- A sealed ring between the plastic lid of an instrument pod and the round plastic cap above it.
- Datum: the lid's seat, z = 0, on the axis. The seat is a plastic flange 3 mm thick with a 104 mm opening, in a recess 137.4 mm across.
- Cap: 137 mm outside, 131 mm bore, rim at z = 16. Nine bosses, 8.6 mm across, reach down inside it to z = 5, on R57.
- Nine M4 screws pass from the lid into those bosses, at 30, 65, 115, 150, 180, 215, 260, 300 and 335°.
- Both joints must be watertight to IP68. Inner pressure reaches 0.3 bar, or 42 N a screw.
- Outdoors, in sun and fresh water.
- Quantity: 300 a year.

The screws are up to 53 mm apart and the lid's flange is thin plastic, so the ring has to supply the stiffness that keeps the seal pressed. I turn it from 6061-T6 tube and anodise it. Turning also cuts the outward-facing groove, which a mould could form only with slides.

A 5 mm flange takes the screws. Its underside has a face groove 2.3 mm deep for a 3 mm O-ring, a squeeze of 23 %. Above the flange the bore opens to 124 mm and clears the cap's bosses.

At z = 16 a shoulder meets the cap's rim. A spigot of 130.5 mm stands 8 mm higher, inside the cap, with a second 3 mm O-ring in a groove down to 126.4 mm. Only 1.2 mm of wall is left behind that groove. The screws pull on the flange, so the spigot carries little more than the seal's pressure.

CAD program (CadQuery, mm):

```python
"""Turret collar."""

import math
import cadquery as cq

TURRET_D, TURRET_BORE, TURRET_SCREW_R = 137, 104, 57
TURRET_TURNS = (30, 65, 115, 150, 180, 215, 260, 300, 335)
COLLAR_H = 16
COLLAR_FLANGE = 5
COLLAR_BORE = 124
SPIGOT_D, SPIGOT_H, SPIGOT_GROOVE_D, SPIGOT_GROOVE_W, SPIGOT_GROOVE_Z = 130.5, 8, 126.4, 4, 17.8
COLLAR_SEAL_R, COLLAR_GROOVE_W, COLLAR_GROOVE_DEPTH = 63.5, 4, 2.3


def polar(r, a):
    return r * math.cos(math.radians(a)), r * math.sin(math.radians(a))


def turned(*points):
    """A solid of revolution from (radius, height) corners."""
    return cq.Workplane("XZ").polyline(points).close().revolve(360, (0, 0, 0), (0, 1, 0))


TURRET_SCREWS = [polar(TURRET_SCREW_R, a) for a in TURRET_TURNS]


def face_groove(r, z, depth, width):
    return cq.Workplane("XY", origin=(0, 0, z)).circle(r + width / 2).circle(r - width / 2).extrude(depth)


def side_groove(root_d, z, width):
    """A groove round a spigot, from z upward."""
    return cq.Workplane("XY", origin=(0, 0, z)).circle(root_d).circle(root_d / 2).extrude(width)


def collar_outline():
    """(radius, height) from the spigot's mouth down to the underside."""
    r, s, top = TURRET_D / 2, SPIGOT_D / 2, COLLAR_H + SPIGOT_H
    return [(s - 0.5, top), (s, top - 1.4), (s, COLLAR_H), (r - 0.6, COLLAR_H), (r, COLLAR_H - 0.6), (r, 0.5), (r - 0.5, 0)]


top = COLLAR_H + SPIGOT_H
screw_holes = cq.Workplane("XY").pushPoints(TURRET_SCREWS).circle(2.25).extrude(COLLAR_FLANGE)

result = (
    turned(
        *collar_outline(),
        (TURRET_BORE / 2, 0),
        (TURRET_BORE / 2, COLLAR_FLANGE),
        (COLLAR_BORE / 2, COLLAR_FLANGE),
        (COLLAR_BORE / 2, top),
    )
    .cut(side_groove(SPIGOT_GROOVE_D, SPIGOT_GROOVE_Z, SPIGOT_GROOVE_W))
    .cut(face_groove(COLLAR_SEAL_R, 0, COLLAR_GROOVE_DEPTH, COLLAR_GROOVE_W))
    .cut(screw_holes)
)
```
